The backbone of a see-through micro servo sets a motor and two gear shafts to each other; 200,000 a year. From the middle of its lower rim (z up, y along, mm), the bottom cover's rim is 23.0 × 12.4 and the top cover, 20.8 × 9.4 inside, sits at z 10.6; the motor (10 can, flats 8 apart facing ±y, 3.6 bush) has its front at y -6.3, z 9.6; a knurled 1.0 pin at y -0.7 has its foot at z 7.4 and its gear, 9.7 across, at 10.8; a knurled 1.2 axle at y 5.3 has foot and gear at 5.85 and 11.95. Screws of 1.0 pass at x ±4.8, y ±10.2, a 0.8 thick board, 10.0 wide with its rear corners cut by 2.3, lies on z 0 from y -1.4 to 9.6, bottom-cover pegs start at y -2.2, x ±4.4 to 5.1, with a rear pair at y 9.8 to 10.4, x ±2.45 to 3.15, and a stall loads the shafts, steadied above, with 38 N at z 18.1.

Two centre distances decide this part, so one deck carries all three seats and the upper mould half forms their bores. Only the lead-in under the bush's seat comes from the lower half. It is injection moulded in clear ABS, with 1.0 mm walls and 0.5° of draft.

The sockets are 0.025 mm over the shafts, so the knurls bite. The shafts stand far above the deck and lever on it; bosses of 2.8 and 3.4 mm hang below, tied by webs 2.8 mm deep. A collar backs the axle up to its gear. It is cut flat 0.85 mm from the axis, which clears the 9.7 mm wheel by 0.3 mm.

A partition 0.1 mm behind the motor's flat stops it turning. Ribs end 1.0 mm above the lower rim and leave the board 0.2 mm of play; two more locate the front pegs. The screw columns are 1.6 mm in radius at the deck and pass the rear pegs by 0.13 mm; at 1.7 mm they would leave only 0.03 mm, which the scatter of moulding can use up. Lips 0.8 mm high fit inside the top cover, 0.1 mm off its walls. The screw holes widen both ways from a 1.1 mm waist, where their core pins meet.

CAD program (FreeCAD, mm):

```python
"""Middle case. A sleeve closed by the gear deck, which sets the motor, the gear pin and the output axle to each other.

It is built from the middle of its lower rim. DECK_Z, MOTOR_Z, FIRST_Z, SECOND_Z, PIN_Z and AXLE_Z count from the servo's underside, BOTTOM_H lower."""

import math
import FreeCAD as App
import Part
from FreeCAD import Vector

CASE_L, CASE_W, CASE_R = 23.0, 12.4, 0.5
WALL, DRAFT, EDGE_R = 1.0, 0.5, 0.25
BOTTOM_H = 5.3
MIDDLE_H = 10.6
DECK_Z = BOTTOM_H + MIDDLE_H
SLOPE = math.tan(math.radians(DRAFT))
DECK_L, DECK_W = CASE_L - 2 * MIDDLE_H * SLOPE, CASE_W - 2 * MIDDLE_H * SLOPE
PILOT_PLAY, LEAD_IN = 0.1, 0.3
OUTPUT_Y, PIN_TO_OUTPUT, MOTOR_TO_PIN = 5.3, 6.0, 5.6
PIN_Y = OUTPUT_Y - PIN_TO_OUTPUT
MOTOR_Y = PIN_Y - MOTOR_TO_PIN
PIN_D = 1.0
PIN_SEAT = 3.4
AXLE_D = 1.2
AXLE_SEAT = 6.1
KNURL_SOCKET_PLAY = 0.025
SEAT_PLAY = 0.03
END_PLAY = 0.2
SCREW_X, SCREW_Y = 4.8, 10.2
SCREW_HOLE_D = 1.1
COLUMN_R = 1.6  # clears the bottom cover's rear pegs by 0.13
TOP_SIDE_WALL = 1.4
LIP_T, LIP_H, END_LIP_L, SIDE_LIP_L, SIDE_LIP_Y = 1.0, 0.8, 5.6, 1.4, 7.7
PIN_BOSS_D, PIN_BOSS_H, AXLE_BOSS_D, COLLAR_FLAT, WEB_H = 2.8, 0.2, 3.4, 0.85, 2.8
RIB_T, RIB_X, PARTITION_W, PARTITION_H = 1.0, 4.2, 5.2, 2.5
BOARD_RIB_Y = (1.0, OUTPUT_Y)
MOTOR_D = 10.0
MOTOR_FLATS = 8.0
MOTOR_BUSH_D = 3.6
MOTOR_Z = DECK_Z - WALL
BOARD_T = 0.8
BOARD_PLAY = 0.2
FIRST_FACE = 0.8
WHEEL_GAP = END_PLAY + 0.15  # from each wheel up to the next
BORE_CHAMFER = 0.2
FIRST_Z = DECK_Z + PIN_BOSS_H
SECOND_Z = FIRST_Z + FIRST_FACE + WHEEL_GAP
PIN_Z, AXLE_Z = FIRST_Z - PIN_SEAT, SECOND_Z - AXLE_SEAT
SIDES = (-1, 1)
SCREWS = [(a * SCREW_X, b * SCREW_Y) for b in SIDES for a in SIDES]
MOTOR_BACK = MOTOR_Y + MOTOR_FLATS / 2


def edges_at(shape, z):
    """The edges that lie flat at that height."""
    return [e for e in shape.Edges if all(abs(v.Z - z) < 0.001 for v in e.Vertexes)]


def rounded_rectangle(width, length, r, z):
    """A wire around the z axis."""
    x, y = width / 2 - r, length / 2 - r
    arcs = [
        Part.makeCircle(r, Vector(a * x, b * y, z), Vector(0, 0, 1), start, start + 90)
        for a, b, start in ((1, 1, 0), (-1, 1, 90), (-1, -1, 180), (1, -1, 270))
    ]
    edges = []
    for i, arc in enumerate(arcs):
        following = arcs[(i + 1) % 4]
        edges += [arc, Part.makeLine(arc.Vertexes[-1].Point, following.Vertexes[0].Point)]
    return Part.Wire(edges)


def hanging_block(x0, x1, y0, y1, z, height):
    """A block between two x and two y at its top, z, with draft on its sides downward."""
    x0, x1 = sorted((x0, x1))
    d = height * SLOPE
    block = Part.makeWedge(x0, 0, y0, y0 + d, x0 + d, x1, height, y1, y1 - d, x1 - d)
    block.rotate(Vector(0, 0, 0), Vector(1, 0, 0), -90)
    block.translate(Vector(0, 0, z))
    return block


def bore_tool(diameter, depth):
    """What a bore takes away, from its mouth at z = 0 upward, with its lead-in."""
    r = diameter / 2
    lead_in = Part.makeCone(r + BORE_CHAMFER, r, BORE_CHAMFER)
    return lead_in.fuse(Part.makeCylinder(r, depth - BORE_CHAMFER, Vector(0, 0, BORE_CHAMFER)))


def screw_columns(height):
    """The four screw columns, reaching into the walls and hollowed where the motor's can passes."""
    width, length = CASE_W - WALL, CASE_L - WALL
    limits = Part.makeBox(width, length, height, Vector(-width / 2, -length / 2, 0))
    can_r = MOTOR_D / 2 + PILOT_PLAY
    can = Part.makeCone(can_r + height * SLOPE, can_r, height, Vector(0, MOTOR_Y, 0))
    columns = []
    for x, y in SCREWS:
        column = Part.makeCone(COLUMN_R - height * SLOPE, COLUMN_R, height, Vector(x, y, 0))
        columns.append(column.common(limits).cut(can))
    return columns


inner_x, room_h = CASE_W / 2 - WALL, MIDDLE_H - WALL
case = Part.makeLoft([
    rounded_rectangle(CASE_W, CASE_L, CASE_R, 0),
    rounded_rectangle(DECK_W, DECK_L, CASE_R - MIDDLE_H * SLOPE, MIDDLE_H),
], True, True)
inner_y = CASE_L / 2 - WALL
room = hanging_block(-inner_x, inner_x, -inner_y, inner_y, 0, room_h)
room.rotate(Vector(0, 0, 0), Vector(1, 0, 0), 180)
room = room.makeFillet(EDGE_R, edges_at(room, room_h))
case = case.cut(room)
case = case.multiFuse(screw_columns(room_h)).removeSplitter()

# Ribs that the bottom cover's pegs stand against, and ribs that hold the board down
peg_face = MOTOR_BACK + room_h * SLOPE
ribs = []
for side in SIDES:
    x0, x1 = side * RIB_X, side * (inner_x + WALL / 2)
    ribs.append(hanging_block(x0, x1, peg_face - RIB_T, peg_face, room_h, room_h))
    for y in BOARD_RIB_Y:
        ribs.append(hanging_block(x0, x1, y - RIB_T / 2, y + RIB_T / 2, room_h, room_h - BOARD_T - BOARD_PLAY))
case = case.multiFuse(ribs).removeSplitter()

# The partition behind the motor's flat
partition_y = MOTOR_BACK + PILOT_PLAY
partition = hanging_block(-PARTITION_W / 2, PARTITION_W / 2, partition_y, partition_y + RIB_T, room_h, PARTITION_H)
case = case.fuse(partition).removeSplitter()

# Bosses for the gear pin and the output axle; webs brace them against each other and the walls
bosses = []
for y, d, foot_z in ((PIN_Y, PIN_BOSS_D, PIN_Z), (OUTPUT_Y, AXLE_BOSS_D, AXLE_Z)):
    height = MOTOR_Z - foot_z + WALL
    bosses.append(Part.makeCone(d / 2 - height * SLOPE, d / 2, height, Vector(0, y, room_h - height)))
case = case.multiFuse(bosses).removeSplitter()
web_x = (CASE_W - WALL) / 2
webs = [
    hanging_block(-RIB_T / 2, RIB_T / 2, PIN_Y, (CASE_L - WALL) / 2, room_h, WEB_H),
    hanging_block(-web_x, web_x, OUTPUT_Y - RIB_T / 2, OUTPUT_Y + RIB_T / 2, room_h, WEB_H),
]
case = case.multiFuse(webs).removeSplitter()

# Lips that pilot the top cover
end_lip_y = (DECK_L - 2 * (WALL + PILOT_PLAY) - LIP_T) / 2
side_lip_x = (DECK_W - 2 * (TOP_SIDE_WALL + PILOT_PLAY) - LIP_T) / 2
places = [(0, b * end_lip_y, END_LIP_L, LIP_T) for b in SIDES]
places += [(a * side_lip_x, b * SIDE_LIP_Y, LIP_T, SIDE_LIP_L) for a in SIDES for b in SIDES]
lips = []
for x, y, width, length in places:
    lip = Part.makeBox(width, length, LIP_H, Vector(x - width / 2, y - length / 2, MIDDLE_H))
    lips.append(lip.makeChamfer(LEAD_IN, LEAD_IN / 2, edges_at(lip, MIDDLE_H + LIP_H)))
case = case.multiFuse(lips).removeSplitter()

# A collar backs the axle up to the second gear, and takes the push on the horn. It is open toward the first wheel, where no tooth force acts
collar_h = SECOND_Z - DECK_Z
slot_w = AXLE_D + KNURL_SOCKET_PLAY
collar = Part.makeCylinder(AXLE_BOSS_D / 2, collar_h, Vector(0, OUTPUT_Y, MIDDLE_H))
collar = collar.cut(Part.makeBox(
    AXLE_BOSS_D, AXLE_BOSS_D, collar_h,
    Vector(-AXLE_BOSS_D / 2, OUTPUT_Y - COLLAR_FLAT - AXLE_BOSS_D, MIDDLE_H)))
collar = collar.cut(Part.makeBox(
    slot_w, AXLE_BOSS_D, collar_h,
    Vector(-slot_w / 2, OUTPUT_Y - AXLE_BOSS_D, MIDDLE_H)))
pin_boss = Part.makeCylinder(PIN_BOSS_D / 2, PIN_BOSS_H, Vector(0, PIN_Y, MIDDLE_H))
case = case.multiFuse([collar, pin_boss]).removeSplitter()

# Sockets of pin and axle, the seat of the motor's bush, screw holes
for y, d, mouth_z, depth in ((PIN_Y, PIN_D, FIRST_Z, PIN_SEAT), (OUTPUT_Y, AXLE_D, SECOND_Z, AXLE_SEAT)):
    socket = bore_tool(d + KNURL_SOCKET_PLAY, depth)
    socket.rotate(Vector(0, 0, 0), Vector(1, 0, 0), 180)
    socket.translate(Vector(0, y, mouth_z - BOTTOM_H))
    case = case.cut(socket)
case = case.cut(bore_tool(MOTOR_BUSH_D + SEAT_PLAY, WALL).translated(Vector(0, MOTOR_Y, room_h)))
waist, mouth = SCREW_HOLE_D / 2, SCREW_HOLE_D / 2 + MIDDLE_H / 2 * SLOPE
for x, y in SCREWS:
    case = case.cut(Part.makeCone(waist, mouth, MIDDLE_H / 2, Vector(x, y, MIDDLE_H / 2)))
    case = case.cut(Part.makeCone(mouth, waist, MIDDLE_H / 2, Vector(x, y, 0)))

result = case.removeSplitter()
Part.show(result)
```
